In a ball nut with 2.5 turns at 5 mm lead, 2.5 mm balls on a 12.6 mm circle must be lifted out of the screw's groove at one end of the loaded turns and led back in at the other. From the screw's axis and the nut's middle, the balls leave and enter straight downward at 6.3 mm to one side and 6.25 mm along, and at the opposite point; the nut's underside is 11 mm below the axis and a fixed floor 15.6 mm below, and a holding strip has to pass between. At both points the nut has a 3.5 mm hole from below up to the level of the axis, widened to 5.5 mm over its lowest 3.5 mm, and a slot 4 mm wide and 2 mm deep joins the two in its underside. The screw turns at up to 2,400 rpm both ways, so either end may be the one that picks up, and 1,000 nuts are built a year.

The path is two vertical legs, 17.7 mm apart, joined under the nut: a tube bent twice. The bore is 2.8 mm, 0.3 mm more than a ball, and the outside 3.4 mm. With a bend radius of 5.2 mm the crossing lies 12 mm below the axis, and its underside is 1.9 mm above the floor, which leaves room for the strip.

At each mouth the half of the tube facing the screw is milled back to 4.3 mm below the axis, or it would foul the thread. Only a tongue stays, up to 2.4 mm below the axis. It tapers from 2.5 to 0.6 mm to fit the groove, and a hollow inside eases its tip for the balls, though by only 0.06 mm: the tip stays 0.24 mm thick, and the balls are lifted by its inner edge, not by a ramp. Both ends are alike, since the screw reverses.

Balls strike the tongues, so the tube is stainless 420, bent and milled soft and then hardened.

The part in FreeCAD (millimetres):

```python
"""Return tube. Each end is cut back beside the screw, all but a broad, tapered tongue that lifts the balls out of the groove.

The screw's axis runs along y at z = 23, the nut's middle is at y = 0, and z points up.
"""

from math import atan2, degrees, hypot, sqrt
import FreeCAD as App
import Part
from FreeCAD import Vector

AXIS_Z = 23
LEAD = 5
BALL_CIRCLE_R = 6.3
NUT_TURNS = 2.5
TUBE_D, TUBE_BORE, TUBE_R, TUBE_Z = 3.4, 2.8, 5.2, 11
LEG = (BALL_CIRCLE_R, NUT_TURNS * LEAD / 2)
TUBE_ANGLE, TUBE_HALF = degrees(atan2(LEG[1], LEG[0])), hypot(*LEG)
MOUTH_DROP, TONGUE_DROP, TONGUE_R = 4.3, 2.4, 0.8
TONGUE_TIP, TONGUE_ROOT = (0.1, 0.7), (-0.7, 1.8)  # its edges, outward from the leg's middle: it fills the screw's groove
RAMP_D, RAMP_SHIFT = 2, 0.45  # thins the tongue's tip from inside


def tube_line():
    """Centre line of the return tube, from the leg at +x and +y to the one at -x and -y."""
    bend_x, bend_z = TUBE_HALF - TUBE_R, TUBE_Z + TUBE_R
    mid = TUBE_R / sqrt(2)
    right_top, right_low = Vector(TUBE_HALF, 0, AXIS_Z), Vector(TUBE_HALF, 0, bend_z)
    left_top, left_low = Vector(-TUBE_HALF, 0, AXIS_Z), Vector(-TUBE_HALF, 0, bend_z)
    right_end, left_end = Vector(bend_x, 0, TUBE_Z), Vector(-bend_x, 0, TUBE_Z)
    line = Part.Wire([
        Part.LineSegment(right_top, right_low).toShape(),
        Part.Arc(right_low, Vector(bend_x + mid, 0, bend_z - mid), right_end).toShape(),
        Part.LineSegment(right_end, left_end).toShape(),
        Part.Arc(left_end, Vector(-bend_x - mid, 0, bend_z - mid), left_low).toShape(),
        Part.LineSegment(left_low, left_top).toShape(),
    ])
    return line.rotated(Vector(0, 0, 0), Vector(0, 0, 1), TUBE_ANGLE)


def sweep_circle(diameter):
    """Solid round rod along the tube's centre line."""
    circle = Part.Wire([Part.makeCircle(diameter / 2, Vector(LEG[0], LEG[1], AXIS_Z))])
    return tube_line().makePipeShell([circle], True, False)


TONGUE = [(LEG[1] + y, AXIS_Z - drop) for y, drop in [(-TUBE_D, MOUTH_DROP), (TONGUE_ROOT[0], MOUTH_DROP), (TONGUE_TIP[0], TONGUE_DROP),
                                                      (TONGUE_TIP[1], TONGUE_DROP), (TONGUE_ROOT[1], MOUTH_DROP), (TUBE_D, MOUTH_DROP)]]
RAMP = (LEG[0] - RAMP_SHIFT, LEG[1] + TONGUE_TIP[0])

tube = sweep_circle(TUBE_D).cut(sweep_circle(TUBE_BORE))
for way in (1, -1):
    points = [Vector(0, way * y, z) for y, z in [*TONGUE, (TONGUE[-1][0], AXIS_Z + 1), (TONGUE[0][0], AXIS_Z + 1)]]
    mouth = Part.Face(Part.makePolygon(points + points[:1])).extrude(Vector(way * BALL_CIRCLE_R, 0, 0))
    roots = []
    for y, z in (TONGUE[1], TONGUE[-2]):
        middle = Vector(way * BALL_CIRCLE_R / 2, way * y, z)
        roots.append(min(mouth.Edges, key=lambda e: e.CenterOfMass.distanceToPoint(middle)))
    tube = tube.cut(mouth.makeFillet(TONGUE_R, roots))
    tube = tube.cut(Part.makeSphere(RAMP_D / 2, Vector(way * RAMP[0], way * RAMP[1], AXIS_Z - TONGUE_DROP)))

result = tube.removeSplitter()
Part.show(result)
```
